One-piece shaft for a 7000 rpm servo motor. z = 0 is the mounting face, positive into the motor.

- Output: 9 k6, z -20 to 0, with a 3 x 3 x 14 key centred at -10 and an M3 end thread; hubs seat on a shoulder at z 0.
- Front bearing, bore 12, z 2.2 to 10.2, held both ways.
- Rotor core, z 20.5 to 71.25, with a 3 mm ring at each end. Bores are 12 mm, the core's +0.015/-0.035, and must grip. A tab in the core's bore, 2.9 mm wide, reaches in to radius 5. All slide on from the rear.
- Rear bearing, bore 8, z 83 to 90, pushed forward with 70 N.
- Encoder: bore 6 with a flat 2.5 mm off the axis, lined up with the tab; end stop at z 114.5, M3 screw entering 5 mm.
- Load: 150 N sideways at z -10, 1.58 N m.
- 6,000 a year.

Every seat is round and on one axis, so I turn the shaft from C45 bar and grind the seats between centres. The tapped hole at each end has a countersunk mouth that serves as the centre. In a 90 degree countersink a 60 degree centre bears only on the edge of the thread, so both mouths are 60 degree cones, 3.8 mm wide at the face and narrowing to 3 mm at a depth of 0.4 / tan 30 = 0.7 mm.

The diameters fall from a 15 mm collar toward both ends. The collar's front face stops the front bearing, with a circlip groove on the other side; its rear face stops the first core ring. The 12 mm journal continues to z 0 and forms the hub's shoulder.

The core seat is 12.03 mm, still tight in the largest bore of 12.015 mm. Behind it the shaft drops to 11 mm, so the core slides on freely before the press begins. A 3 mm groove runs out over this step and catches the tab first. Keyseat, groove and encoder flat are milled in line.

Grinding reliefs are 0.15 mm deep. At the 8.7 mm one beside the hub's shoulder, bending is 150 x 10 / 64.6 = 23 MPa, which is low for C45.

The model, in CadQuery:

```python
"""Shaft."""

from math import radians, tan
import cadquery as cq

PITCH = {2.5: 0.45, 3: 0.5}  # ISO metric coarse
TAP_DRILL = {2.5: 2.05, 3: 2.5}
DRILL_POINT = 140
CENTRE_ANGLE = 60  # the holes' mouths seat the grinding centres
FRONT_BEARING, FRONT_BEARING_AT = (12, 28, 8), 2.2  # bore, outside, width
REAR_BEARING, REAR_BEARING_AT = (8, 22, 7), 83
FRONT_BEARING_END = FRONT_BEARING_AT + FRONT_BEARING[2]
CLIP_GROOVE_D = 11.5
CLIP_GROOVE_W = 1.1
LAMINATIONS = 145
LAMINATION_T = 0.35
STACK_AT = 20.5
STACK_L = LAMINATIONS * LAMINATION_T
STACK_END = STACK_AT + STACK_L
CORE_BORE = 12
CORE_PRESS = 0.03
CORE_GROOVE_R = 4.8
RING_T = 3
SHAFT_END_D, SHAFT_END_L, COLLAR_D, REAR_STEP_D, STUB_D = 9, 20, 15, 11, 6
CORE_SEAT_AT, CORE_SEAT_END = STACK_AT - RING_T, STACK_END + RING_T + 1
STUB_AT, SHAFT_TAIL_AT, SHAFT_CHAMFER, SEAT_OVERSIZE = 91, 114.5, 0.4, 0.008
STUB_FLAT_R, STUB_FLAT_L = 2.5, 6  # in line with the core's groove, it clocks the encoder's disc to the magnets
CENTRE_D, RUN_OUT_W, RUN_OUT_DEPTH = 3.8, 1.1, 0.15  # centres and grinding reliefs
KEY_W, KEY_L, KEY_AT, KEYSEAT_DEPTH, SHAFT_THREAD, TAIL_THREAD = 3, 14, -10, 1.8, 9, 6
KEYSEAT_W = KEY_W - 0.02  # P9


def slope(angle):
    return tan(radians(angle))


def revolved(outline, plane="XZ"):
    """The body of revolution of an (r, z) outline."""
    return cq.Workplane(plane).polyline(outline).close().revolve(360, (0, 0, 0), (0, 1, 0))


def drill_depth(size, thread):
    """Full-diameter depth of the drilled hole under a blind thread."""
    return round(thread + 2 * PITCH[size], 1)


def blind_hole(z, way, d, depth, mouth_d, thread_d, thread):
    """A drilled hole with a centre's cone as mouth and the drill's point, in the end at z that faces up (1) or down (-1);
    the thread is plain, at its major diameter."""
    r, top = d / 2, thread_d / 2
    outline = [(0, 0), (mouth_d / 2, 0), (top, (top - mouth_d / 2) / slope(CENTRE_ANGLE / 2)), (top, -thread), (r, -thread),
               (r, -depth), (0, -depth - r / slope(DRILL_POINT / 2))]
    return revolved(outline, cq.Plane((0, 0, z), (1, 0, 0), (0, -way, 0)))


def shaft_steps():
    """(diameter, from, to) of each step, from the output end to the encoder stub."""
    return [(SHAFT_END_D + SEAT_OVERSIZE, -SHAFT_END_L, 0), (FRONT_BEARING[0] + SEAT_OVERSIZE, 0, FRONT_BEARING_END),
            (COLLAR_D, FRONT_BEARING_END, CORE_SEAT_AT), (CORE_BORE + CORE_PRESS, CORE_SEAT_AT, CORE_SEAT_END), (REAR_STEP_D, CORE_SEAT_END, REAR_BEARING_AT),
            (REAR_BEARING[0] + SEAT_OVERSIZE, REAR_BEARING_AT, STUB_AT), (STUB_D - 0.01, STUB_AT, SHAFT_TAIL_AT)]


def shaft_grooves():
    """(diameter, from, to) of the circlip's groove, and of a relief at the shoulder of each ground seat."""
    end, journal, _, core, _, rear_journal, stub = shaft_steps()
    root = lambda d: round(d) - 2 * RUN_OUT_DEPTH
    return [(CLIP_GROOVE_D, FRONT_BEARING_AT - CLIP_GROOVE_W, FRONT_BEARING_AT), *[(root(d), to - RUN_OUT_W, to) for d, _, to in (end, journal)],
            *[(root(d), start, start + RUN_OUT_W) for d, start, _ in (stub, rear_journal, core)]]


steps = shaft_steps()
lead_ins = [(d, start) for d, start, _ in steps[:2]] + [(d, end) for d, _, end in steps[3:]]
shaft = (
    revolved([(0, -SHAFT_END_L), *[(d / 2, z) for d, *ends in steps for z in ends], (0, SHAFT_TAIL_AT)])
    .edges("%CIRCLE")
    .filter(lambda e: any(abs(e.radius() - d / 2) + abs(e.Center().z - z) < 0.01 for d, z in lead_ins))
    .chamfer(SHAFT_CHAMFER)
)
for d, start, stop in shaft_grooves():
    shaft = shaft.cut(cq.Workplane(origin=(0, 0, start)).circle(COLLAR_D).circle(d / 2).extrude(stop - start))

keyseat = (
    cq.Workplane(cq.Plane((0, SHAFT_END_D / 2 - KEYSEAT_DEPTH, KEY_AT), (0, 0, 1), (0, 1, 0)))
    .slot2D(KEY_L, KEYSEAT_W)
    .extrude(KEY_W)
)
# the core's groove runs out over the rear step, where it takes each pack's tab before the press fit grips
core_groove = (
    cq.Workplane(cq.Plane((0, CORE_GROOVE_R, (STACK_AT + REAR_BEARING_AT) / 2), (0, 0, 1), (0, 1, 0)))
    .slot2D(REAR_BEARING_AT - STACK_AT + KEY_W, KEY_W)
    .extrude(KEY_W)
)
stub_flat = (
    cq.Workplane(origin=(0, STUB_FLAT_R, SHAFT_TAIL_AT - STUB_FLAT_L))
    .box(STUB_D, STUB_D, STUB_FLAT_L, centered=(True, False, False))
)

result = (
    shaft.cut(keyseat)
    .cut(core_groove)
    .cut(stub_flat)
    .cut(blind_hole(-SHAFT_END_L, -1, TAP_DRILL[3], drill_depth(3, SHAFT_THREAD), CENTRE_D, 3, SHAFT_THREAD))
    .cut(blind_hole(SHAFT_TAIL_AT, 1, TAP_DRILL[3], drill_depth(3, TAIL_THREAD), CENTRE_D, 3, TAIL_THREAD))
)
```
